This part ties a line terminal and a spring contact to the end of a 12 kV pole-top insulator. Measure from the line through the two clamp bolts, on the fitting's flat; "in" is toward the insulator's middle.

1. The flat is 12 mm wide and runs from 23 mm in to 21 mm out.
2. Clamp bolts: two M10, 73 mm apart, from a saddle below.
3. Terminal: an M10 bolt on the centreline, 36 mm out. The line pulls it off the flat with 200 N.
4. Contact stack: an M10 bolt on the centreline, 39.5 mm above the flat, dipping 2° inward. The stack bears on an outward-looking face 22 mm in.
5. A copper strip 30 mm wide runs from the terminal to that face; its inside bend radius is at least 5 mm.
6. A hood with cheeks 48 mm apart straddles the face and must not turn. Closing blows press it toward the flat with 180 N, 32 mm in from the face.
7. Rubber sheds begin 41 mm in.
8. Outdoors; 20,000 a year.

Two faces nearly at right angles, joined by a bend, make this a stamping: 5 mm S235 plate with a tab turned up, then hot-dip galvanised.

The plate has two ears for the clamp bolts and tapers to the terminal. The line's pull gives 200 N x 36 mm = 7.2 N·m at the clamp line, about 22 MPa.

The tab leans 2° to stand square to the contact bolt. It is 47 mm wide, so the hood's cheeks pass with 0.5 mm each side. The fit has to be that close: the cheeks reach only 16 mm below the bolt, so if the bolt's grip slips, a 44 mm tab, with 2 mm each side, would let the hood turn about 7° before a cheek meets it. At 47 mm it is less than 2°. A closing blow bends the tab with 180 N x 30 mm = 5.4 N·m. Across the 11 mm hole that is 36 MPa.

The inside bend radius is 7 mm, so the copper strip lies in the corner without a sharp fold.

The weak point is the narrow flat. The ears reach 36.5 mm to the bolts from a 12 mm seat, so more than about 2 kN per bolt would bend the plate. The tightening torque has to respect that: 0.2 x 2 kN x 10 mm = 4 N·m, far below what an M10 usually gets. So the clamp nuts are set to 3 N·m with a torque wrench, about 1.5 kN per bolt. That still holds the plate: it pivots on the end of its seat, 14 mm in, where the line's pull and a closing blow together ask (200 N x 50 mm + 180 N x 40 mm) / 14 mm = 1.2 kN of the two bolts.

CAD program (build123d, mm):

```python
"""Upper bracket. The origin is halfway along the insulator, 168 mm in from the clamp line, and 66.5 mm below the flat, which is 47.5 mm below the insulator's axis; +x is in, +z points off the flat."""

from math import cos, hypot, radians, tan
from build123d import *

SHED_D = (95, 79)
FITTING_FLAT = 19
AXIS_Z = SHED_D[0] / 2
HOLE_M10 = 11
PLATE_T, CLAMP_X, CLAMP_Y, EAR_R, TIP_R = 5, 168, 36.5, 13, 19  # clamp nuts to 3 N·m: the ears overhang the flat
PLATE_Z = AXIS_Z + FITTING_FLAT
UPPER_TERMINAL_X = -204
TAB_W, TAB_R, TAB_END = 47, 7, 14  # the hood's cheeks, 48 apart, meet the tab before the hood can turn far
HOOD_AT = (-150, 0, 106)
HOOD_TILT = 2
HOOD_T = 2
LEAF_T = 1.2
BACKING_T = 1
HOOD = Pos(HOOD_AT) * Rot(0, HOOD_TILT, 0)


def at(frame, x=0, z=0, y=0):
    return (frame * Pos(x, y, z)).position


def xz(frame, x=0, z=0):
    return at(frame, x, z).X, at(frame, x, z).Z


def rounded(*corners):
    """A polygon; a third number on a corner is its radius."""
    with BuildSketch() as sketch:
        Polygon(*[c[:2] for c in corners], align=None)
        for x, y, radius in (c for c in corners if len(c) == 3):
            fillet(sketch.vertices().sort_by_distance((x, y, 0))[0], radius)
    return sketch.sketch


def strip(points, radii, t, shift=0):
    """The edge view of bent strip, from a line and its bend radii; shift moves it to the line's left."""
    with BuildLine() as path:
        FilletPolyline(*points, radius=radii)
    with BuildSketch() as sketch:
        for edge in path.wire().order_edges():
            left, right = [[edge @ u + (edge % u).rotate(Axis.Z, 90) * (shift + s * t / 2) for u in (0, 0.5, 1)] for s in (1, -1)]
            with BuildLine():
                for side in (left, right):
                    Line(side[0], side[2]) if edge.geom_type == GeomType.LINE else ThreePointArc(*side)
                Line(left[0], right[0])
                Line(left[2], right[2])
            make_face()
    return sketch.sketch


def plate_outline(terminal_x):
    """Two ears for the clamp bolts, tapering to the terminal."""
    way = 1 if terminal_x > 0 else -1
    back, tip, ear = way * (CLAMP_X - EAR_R), terminal_x + way * (TIP_R - 1), CLAMP_Y + EAR_R
    slope = (ear - TIP_R) / (abs(terminal_x) - CLAMP_X + 6)
    wide, narrow = ear + EAR_R * (slope + hypot(1, slope) - 1), TIP_R - 9 * slope
    with BuildSketch() as sketch:
        add(rounded((back, -way * wide, EAR_R), (tip, -way * narrow, EAR_R), (tip, way * narrow, EAR_R), (back, way * wide, EAR_R)))
        with Locations((way * CLAMP_X, -CLAMP_Y), (way * CLAMP_X, CLAMP_Y), (terminal_x, 0)):
            Circle(HOLE_M10 / 2, mode=Mode.SUBTRACT)
    return sketch.sketch


TAB_X = HOOD_T + BACKING_T + LEAF_T  # hood, backing spring and leaf are stacked on the bracket's tab


def tab_corner(x, z):
    """Where the line up the tab, x from the hood's back, meets the level z."""
    return HOOD_AT[0] + x / cos(radians(HOOD_TILT)) + (z - HOOD_AT[2]) * tan(radians(HOOD_TILT)), z


x, z = TAB_X + PLATE_T / 2, PLATE_Z + PLATE_T / 2
with BuildPart() as part:
    with BuildSketch(Plane.XZ):
        add(strip([(EAR_R - CLAMP_X, z), tab_corner(x, z), xz(HOOD, x, TAB_END)], TAB_R + PLATE_T / 2, PLATE_T))
    extrude(amount=TAB_W / 2, both=True)
    fillet(part.faces().sort_by(Axis.Z)[-1].edges().sort_by(SortBy.LENGTH)[:2], 4)
    with Locations(HOOD * Rot(0, 90, 0)):
        Hole(HOLE_M10 / 2)
    with BuildSketch(Plane.XY.offset(PLATE_Z)):
        add(plate_outline(UPPER_TERMINAL_X))
    extrude(amount=PLATE_T)

result = part.part
```
